Design the cam that gives a hand-set spectrophotometer an evenly divided scale. In mm from the cam's axis, seen from above, angles anticlockwise from the right:

- The cam turns clockwise through 300° while the wavelength rises evenly from 190 to 1,100 nm. End stops act at 185 and 1,105 nm.
- It pushes a round follower, 8 in diameter, on a lever 33 long that pivots at (31, -23.6).
- The lever must point at 159.8° + g, where wavelength = 1,596 nm × sin g.
- A spring holds the follower on the cam with about 3 N. The contact is greased and slides.
- An error of 0.01 at the follower shifts the wavelength by up to 0.5 nm.
- The cam goes on a 6.02 spigot, in the 4 mm between the shaft's shoulder and a plastic cam below. The follower reaches 3 below that shoulder.
- The plastic cam is driven by a peg, 5.3 across, at (-18, -2) at 190 nm.

Yearly need: 2,000.

Even steps of the dial have to become the uneven steps of a sine, and the flank does that. It is a spiral that rises from about 12 mm to 33 mm from the axis, drawn from the follower's position at each wavelength and set back by the follower's 4 mm radius. It runs on past both end stops, so the follower never reaches its ends.

The blank is laser-cut from 4 mm C45, which resists a sliding follower better than mild steel. A laser's edge isn't good to 0.01 mm, so 0.3 mm of stock is left on the flank. This is milled in the same set-up as the bore is reamed, and the spiral is true to the axis it turns on.

The 6.00 mm bore is a 0.02 mm press on the spigot, so the cam can't shift on its shaft.

Two 5.5 mm holes hold the blank while the cutter follows the whole flank. One of them, 18.1 mm out, then takes the plastic cam's peg. Blackening protects the steel and adds almost nothing to the flank.

The model, in build123d:

```python
"""Wavelength cam."""

import math
from build123d import *

def sin(angle):
    return math.sin(math.radians(angle))


def cos(angle):
    return math.cos(math.radians(angle))


def polar(radius, angle):
    return Vector(radius * cos(angle), radius * sin(angle))


def bearing(line):
    return math.degrees(math.atan2(line.Y, line.X))


KNOB_AT = Vector(89, -68)
WINDOW_AT = Vector(34, KNOB_AT.Y)
BEAM_Y = -92
GROOVE = 1e6 / 1200
SHORTEST = 190
LONGEST = 1100
CROSS = Vector(100, BEAM_Y)
MIRROR_OUT = 30
GRATING_OUT = 35
GRATING_AT = CROSS + (-GRATING_OUT, GRATING_OUT)
OFF_AXIS = math.degrees(math.atan(GRATING_OUT / (GRATING_OUT + MIRROR_OUT))) / 2
HALF_ANGLE = 45 - 2 * OFF_AXIS
MODULE = 1
PINION_TEETH = 22
WHEEL_TEETH = 108
DIAL_SWEEP = 300
CENTRES = MODULE * (PINION_TEETH + WHEEL_TEETH) / 2
DIAL_AT = Vector(WINDOW_AT.X, KNOB_AT.Y + math.sqrt(CENTRES**2 - (KNOB_AT.X - WINDOW_AT.X) ** 2))
SPIGOT_BORE = 6
CAM_T = 4
LEVER_L = 33
LEVER_START = 24
ECCENTRIC_D = 8
CAM_HOLES = [Vector(-18, -2), Vector(-4, 14)]


def dial_angle(nm):
    return DIAL_SWEEP * (nm - SHORTEST) / (LONGEST - SHORTEST)


def grating_angle(nm):
    """From zero order: wavelength = 2 d cos(a) sin(angle)."""
    return math.degrees(math.asin(nm / (2 * GROOVE * cos(HALF_ANGLE))))


def lever_angle(nm):
    return bearing(DIAL_AT - GRATING_AT) + LEVER_START + grating_angle(nm) - grating_angle(SHORTEST)


def follower(nm):
    """The middle of the lever's follower at a wavelength, as the cam sees it."""
    return (GRATING_AT + polar(LEVER_L, lever_angle(nm)) - DIAL_AT).rotate(Axis.Z, dial_angle(nm))


def cam_point(nm):
    return follower(nm) + (follower(nm + 1) - follower(nm - 1)).normalized().rotate(Axis.Z, 90) * (ECCENTRIC_D / 2)


stock = 0

flank = [cam_point(nm) for nm in range(SHORTEST - 70, LONGEST + 21, 25)]
with BuildPart() as cam:
    with BuildSketch():
        with BuildLine():
            for k in range(0, len(flank) - 1, 2):
                ThreePointArc(*flank[k:k + 3])
            Line(flank[-1], flank[0])
        make_face()
        if stock:
            offset(amount=stock)
    extrude(amount=CAM_T)
    Hole(SPIGOT_BORE / 2)
    with Locations(*CAM_HOLES):  # they hold it for milling, and set its angle on the shaft for pressing
        Hole(2.75)

result = cam.part
```
